A removable cap closes the service opening of a robot's shoulder casting against splashes (IP65), 200 a year. With x outward along the joint's axis from its seam, y across and z along the link, the opening is an oval about 125 × 185 mm that follows the casting's skin; its seat runs from x = 98 at z = 71 to 92 at z = −94, then out to 100 at z = −118, and carries a 2 mm foam gasket, 3.6 mm wide, that should sit at about 1.35 mm and then pushes back with 25 kPa. The screws are M3 × 10 socket screws with a sealing ring under the head, which closes their holes in the cap. The casting offers M3 threads at (97, 19, 55) and (92, −24, −77), and two ledges, undercut by 1.2 mm, at (93, −47, 44) and (90, 53.5, −44.5), in walls that lie toward 142° and −9° from y; wires behind the opening reach about x = 100.

The cap's 2.5 mm wall covers only about 2.3 mm of the gasket's width. The push is small, about 490 × 2.3 mm² × 0.025 MPa = 28 N, but it acts all round. Two screws alone would leave the far rim free to lift. So the cap also has two spring catches, 10 mm wide and 1.6 mm thick, whose barbs hook 0.8 mm under the casting's ledges. The barbs are square and do not yield to a pull: to open the cap, take out the screws, slide a thin blade in over the gasket at each catch, and push the arm off its ledge while lifting the rim there.

Hollow bosses round the screws stand directly on the threaded lugs. They set the gasket's squeeze, whatever the screwdriver does.

The outside is flat at x = 105 with a rounded edge. A 2.5 mm wall puts the inside at 102.5, clear of the wires. The rim follows both seat planes, with a rounded knee between them.

At 200 a year a mould with undercuts is hard to repay, so the cap is printed in PA12 powder. It is printed on edge, so that the catches bend along the layers and not across them, and then painted.

CAD program (CadQuery, mm):

```python
"""Shoulder cap."""

import math
import cadquery as cq

CAP_WALL = 2.5
GASKET_GAP = 1.35
GASKET_R = 10
CATCH_W, CATCH_T, CATCH_PLAY, CATCH_SUNK, BARB = 10, 1.6, 0.2, 4, (0.8, 3.3)  # the barb's overlap and length
CLEARANCE = {3: 3.4, 4: 4.5, 5: 5.5, 6: 6.6, 8: 9}

# A link bends from its pitch seam (x = 0) down to its roll seam. Each row steers one oval section:
# x and z on the inside of the bend, x and z on the outside, y of the middle, half width, fullness inside and outside.
SHOULDER = (
    (0, -71, 0, 71, 0, 71, 2, 2),
    (2, -71, 20, 71, 0, 71, 2, 2),
    (4, -71, 55, 71, 0, 71, 2, 2),
    (6, -72, 115, 70, 0, 70, 2, 2),
    (6, -75, 175, 63, 0, 60, 2.3, 2),
    (3, -79, 162, -8, 0, 59, 2.9, 2),
    (-7, -88, 112, -68, 0, 62, 2.9, 2),
    (-14, -118, 97, -113, 0, 67, 2.5, 2),
    (-32, -165, 98, -165, 0, 70, 2, 2),
    (-42, -212, 100, -212, 0, 71, 2, 2),
    (-42, -244, 100, -244, 0, 71, 2, 2),
    (-42, -258, 100, -258, 0, 71, 2, 2))
RIM = ((98, 71), (92, -94), (100, -118))  # (x, z) of the seat: over the axis, at its knee, at its tip
FACE = 105  # x of the flat face
SCREWS = ((19, 55), (-24, -77))  # (y, z)
CATCHES = ((-47, 44, 142), (53.5, -44.5, -9))  # (y, z) of the land in the link's wall, and degrees from y toward that wall


def row_at(rows, t):
    """The row at t (0 to 1) on the cubic B-spline that the rows steer."""
    spans = len(rows) - 3
    knots = [0] * 3 + [k / spans for k in range(spans + 1)] + [1] * 3
    first = min(int(t * spans), spans - 1)
    near = list(rows[first:first + 4])
    for level in (1, 2, 3):
        for k in range(3, level - 1, -1):
            share = (t - knots[first + k]) / (knots[first + k + 4 - level] - knots[first + k])
            near[k] = [a + (b - a) * share for a, b in zip(near[k - 1], near[k])]
    return near[3]


def rim_planes(z):
    """x of the cap's two seat planes at the height z."""
    return [x0 + (x1 - x0) * (z - z0) / (z1 - z0) for (x0, z0), (x1, z1) in zip(RIM, RIM[1:])]


def rim_points(inset=0, count=36):
    """(y, z) round the line where the cap's seat meets the skin."""
    sides = [], []
    for k in range(1200):
        inner_x, inner_z, outer_x, outer_z, y, half, *fullness = row_at(SHOULDER, k / 1200)
        inside = [x - inner_x for x in rim_planes(inner_z)]
        outside = [outer_x - x for x in rim_planes(outer_z)]
        if min(outside) > 0:
            share = max(a / (a + b) for a, b in zip(inside, outside))
            n = fullness[share > 0.5]
            width = half * (1 - abs(2 * share - 1) ** n) ** (1 / n)
            for side, sign in zip(sides, (-1, 1)):
                side.append(cq.Vector(y + sign * width, inner_z + (outer_z - inner_z) * share, 0))
    line = cq.Wire.makePolygon(sides[0] + sides[1][::-1], close=True)
    points = line.positions([k / count for k in range(count)])
    ahead = [(points[(k + 1) % count] - points[k - 1]).normalized() for k in range(count)]
    return [(p.x - inset * a.y, p.y + inset * a.x) for p, a in zip(points, ahead)]


def rim_wire(x, inset=0):
    points = [cq.Vector(x, y, z) for y, z in rim_points(inset)]
    spline = cq.Edge.makeSpline(points, periodic=True, parameters=list(range(len(points) + 1)))
    return cq.Wire.assembleEdges([spline])


def dome(wall, edge=5):
    """The cap's outside (wall = 0) or its hollow, with a rounded edge and a long skirt."""
    bends = [math.radians(a) for a in (0, 20, 40, 60, 80)]
    top = cq.Solid.makeLoft([
        rim_wire(FACE - edge + (edge - wall) * math.sin(a), 0.2 + wall + (edge + 1 - wall) * (1 - math.cos(a)))
        for a in bends])
    skirt = cq.Solid.extrudeLinear(rim_wire(FACE - edge, 0.2 + wall), [], cq.Vector(-30, 0, 0))
    return cq.Workplane(obj=top).union(cq.Workplane(obj=skirt))


def beyond_gasket():
    """All that lies outside the squeezed gasket, which rounds the seat's knee."""
    top, low = RIM[0][1] + 20, RIM[2][1] - 25
    edge = [(max(rim_planes(z)), z) for z in (top, RIM[1][1], low)]
    return (
        cq.Workplane("XZ")
        .polyline([*edge, (220, low), (220, top)])
        .close()
        .offset2D(-GASKET_GAP, "intersection")
        .extrude(100, both=True)
        .edges("|Y")
        .edges("<X")
        .fillet(GASKET_R)
    )


def catch_outline(root):
    """A spring arm with a square barb and a lead-in of 30 degrees. Two of them hold the rim down on the gasket where the screws are far."""
    (overlap, length), back, crest = BARB, -CATCH_PLAY - CATCH_T, -0.5
    nose = overlap - (length + crest) * math.tan(math.radians(30))
    return [(back, root), (back, -length), (nose, -length), (overlap, crest), (overlap, 0), (-CATCH_PLAY, 0), (-CATCH_PLAY, root)]


part = dome(0).cut(dome(CAP_WALL)).intersect(beyond_gasket())

for y, z in SCREWS:
    x = round(max(rim_planes(z + 5))) - 1
    lug = cq.Workplane("YZ", origin=(x, y, z))
    part = part.union(lug.circle(4.7).extrude(FACE - x - 1.5))
    # Each head sits 4 above its lug
    part = part.cut(lug.workplane(offset=-1).circle(CLEARANCE[3] / 2).extrude(20))
    part = part.cut(lug.workplane(offset=4).circle(6.4 / 2).extrude(15))

for y, z, angle in CATCHES:
    # On the edge of each ledge that a barb hooks under, with x into the link's wall and y toward the cap
    x = round(max(rim_planes(z))) - CATCH_SUNK
    c, s = math.cos(math.radians(angle)), math.sin(math.radians(angle))
    place = cq.Plane(origin=(x, y, z), xDir=(0, c, s), normal=(0, s, -c))
    part = part.union(
        cq.Workplane(place).polyline(catch_outline(FACE - x - 1.5)).close().extrude(CATCH_W / 2, both=True)
    )

result = part
```
